- Closes one end of a clear water tank that is shaken for sloshing tests. The water must be visible through it.
- Datum: the middle of the tank's underside.
- The tank's body is 400 mm wide and 356 mm high outside, with its two top corners cut off at 45° by 89 mm. Its walls are 16 mm thick.
- A 2 mm rubber gasket of the same outline lies between the body and this part and is bonded to both.
- A drain sleeve, 25 mm outside with a 12 mm bore, is bonded in and must empty the tank down to its floor.
- Pressure: 10 kPa, slosh included, over an opening 368 × 324 mm.
- Fresh water, room temperature; 60 a year.

The water has to be filmed through this wall, so it is acrylic sheet, cut on a router, which follows the six-sided outline without a tool of its own. The outline matches the body's outside, so the gasket is backed over the full 16 mm of wall, save at the drain. The hole there reaches 6.6 mm into that band, and the sleeve's end, set flush with this part's inner face, backs the gasket instead.

I use 16 mm sheet here too. A strip spanning the 324 mm height bends with 0.010 × 324² / 8 × 6 / 16² = 3.1 MPa, low enough for acrylic that stays wet and loaded.

The drain hole is 25.2 mm, which leaves a thin gap for adhesive round the sleeve. Its centre is 22 mm above the underside. The sleeve's 12 mm bore then starts at 16 mm, level with the tank's floor, so the sleeve itself holds no water back.

CAD program (CadQuery, mm):

```python
"""Tank end. The origin is the middle of its bottom edge, on the face toward the gasket; x runs across, y up and z out of the tank."""

import cadquery as cq

TANK_W, TANK_H, TANK_CHAMFER, TANK_WALL = 400, 356, 89, 16
DRAIN_Z = 22
DRAIN_HOLE = 25.2
SIDE_H = TANK_H - TANK_CHAMFER
TOP_W = TANK_W - 2 * TANK_CHAMFER
TANK_OUTSIDE = [(-TANK_W / 2, 0), (TANK_W / 2, 0), (TANK_W / 2, SIDE_H), (TOP_W / 2, TANK_H), (-TOP_W / 2, TANK_H), (-TANK_W / 2, SIDE_H)]

result = (
    cq.Workplane("XY")
    .polyline(TANK_OUTSIDE)
    .close()
    .moveTo(0, DRAIN_Z)
    .circle(DRAIN_HOLE / 2)
    .extrude(TANK_WALL)
)
```
